This is the right side wall of an exoskeleton's backpack frame. Measure x rearward from the back plate and z up from the bottom rail's top face.

- Back plate: M4 screws at z 24, 104, 184 and 264.
- Top rail, underside at z 304, and bottom rail: M4 screws at x 8 and 35.
- Rear cover, seated at x 42: M3 screws at z 144 and 276.
- Lower rear plate, lapping the outer face: M4 screws at x 34, z 24 and 112.
- Shoulder-strap slide on the outer face: M6 stud at x 25, z 296, and a 6 mm press-in pin at x 25, z 284.
- Cable gland M8 x 1 at x 16, z 50.

Inside, a circuit board's edge stands 13 mm in from the outer face. A slumping patient pulls up to 500 N on the strap slide, along z. Every gram counts. We need 50 a year.

The screws in the edges set the thickness, not the load. An M4 thread in an 8 mm edge keeps 2 mm on either side, and 8 mm leaves 5 mm to the board. The bar is therefore 42 x 8 x 304 mm.

500 N on the thinnest section, about 160 mm² between pocket and screw holes, is only 3 MPa, so most of the middle can go. Two pockets, 19 mm wide, open inward and leave a 2.5 mm outer wall. They take about 68 g from a 276 g bar. They stop short of the gland and the strap slide's holes, which keep the full 8 mm for their threads and the press fit. The 11.5 mm borders beside the pockets hold the edge threads.

The upper pocket runs unbroken from z 59 to 276. Nothing is mounted between z 197 and 235, and a bridge of the full 8 mm there would carry 11 g for nothing.

6061-T6 flat bar is strong enough, taps cleanly and anodises well. Milling it, with the edge holes drilled in a jig, needs no special tooling at 50 a year.

The model, in OpenSCAD:

```openscad
// Right rail, placed as in the whole exoskeleton: the brief's x 0 is x = 133 here, and its z 0 is z = 136. The outer face is at y = 88.

$fn = 96;
eps = 0.01;

PACK_FRONT = 133;
RAIL_BACK = 175;
PACK_HALF = 88;
PACK_BOTTOM = 128;
PACK_TOP = 452;
RAIL_T = 8;
TOP_RAIL_T = 12;
RAIL_Y = PACK_HALF - RAIL_T / 2;
RAIL_TOP = PACK_TOP - TOP_RAIL_T;
RAIL_SCREWS_Z = [160, 240, 320, 400];
LID_SCREWS_Z = [280, 412];
FLANGE_SCREWS = [[167, 160], [167, 248]];
CORNER_SCREWS_X = [141, 168];
RAIL_WALL = 2.5;
RAIL_POCKET = [154, 19];  // centre in x, width
RAIL_POCKETS_Z = [[150, 177], [195, 412]];
GLAND_AT = [149, 186];
BAIL_X = 158;
BAIL_STUD_Z = 432;
BAIL_PIN_Z = 420;

// Threads: diameter, pitch, tap drill
M3 = [3, 0.5, 2.5];
M4 = [4, 0.7, 3.3];

// Rotations that turn +z to the way a face looks
FRONT = [0, -90, 0];
BACK = [0, 90, 0];
UP = [0, 0, 0];
DOWN = [180, 0, 0];
OUT = [-90, 0, 0];

foot = PACK_BOTTOM + RAIL_T;

// Holes that start at the points, in a face that looks along face.
module drill(d, depth, points, face = UP) {
    for (p = points)
        translate(p)
            rotate(face)
                translate([0, 0, -depth])
                    cylinder(d = d, h = depth + eps);
}

// Blind threads, with the tap drill three pitches deeper.
module tap(m, depth, points, face = UP) {
    drill(m[0], depth, points, face);
    drill(m[2], depth + 3 * m[1], points, face);
}

// Holes through the rail, at [x, z] in its outer face.
module through(d, points) {
    drill(d, RAIL_T + eps, [for (p = points) [p[0], PACK_HALF, p[1]]], OUT);
}

module rounded_rectangle(size, r) {
    offset(r = r)
        square([size[0] - 2 * r, size[1] - 2 * r], center = true);
}

difference() {
    translate([PACK_FRONT, RAIL_Y - RAIL_T / 2, foot])
        cube([RAIL_BACK - PACK_FRONT, RAIL_T, RAIL_TOP - foot]);

    tap(M4, 8, [for (z = RAIL_SCREWS_Z) [PACK_FRONT, RAIL_Y, z]], FRONT);
    tap(M3, 7, [for (z = LID_SCREWS_Z) [RAIL_BACK, RAIL_Y, z]], BACK);
    tap(M4, 9, [for (x = CORNER_SCREWS_X) [x, RAIL_Y, RAIL_TOP]]);
    tap(M4, 9, [for (x = CORNER_SCREWS_X) [x, RAIL_Y, foot]], DOWN);
    through(4, FLANGE_SCREWS);  // M4
    through(6, [[BAIL_X, BAIL_STUD_Z], [BAIL_X, BAIL_PIN_Z]]);  // M6, and 6 H7
    through(8, [GLAND_AT]);  // M8 x 1

    for (z = RAIL_POCKETS_Z)  // lightening
        translate([RAIL_POCKET[0], PACK_HALF - RAIL_WALL, (z[0] + z[1]) / 2])
            rotate([90, 0, 0])
                linear_extrude(RAIL_T)
                    rounded_rectangle([RAIL_POCKET[1], z[1] - z[0]], 5.5);
}
```
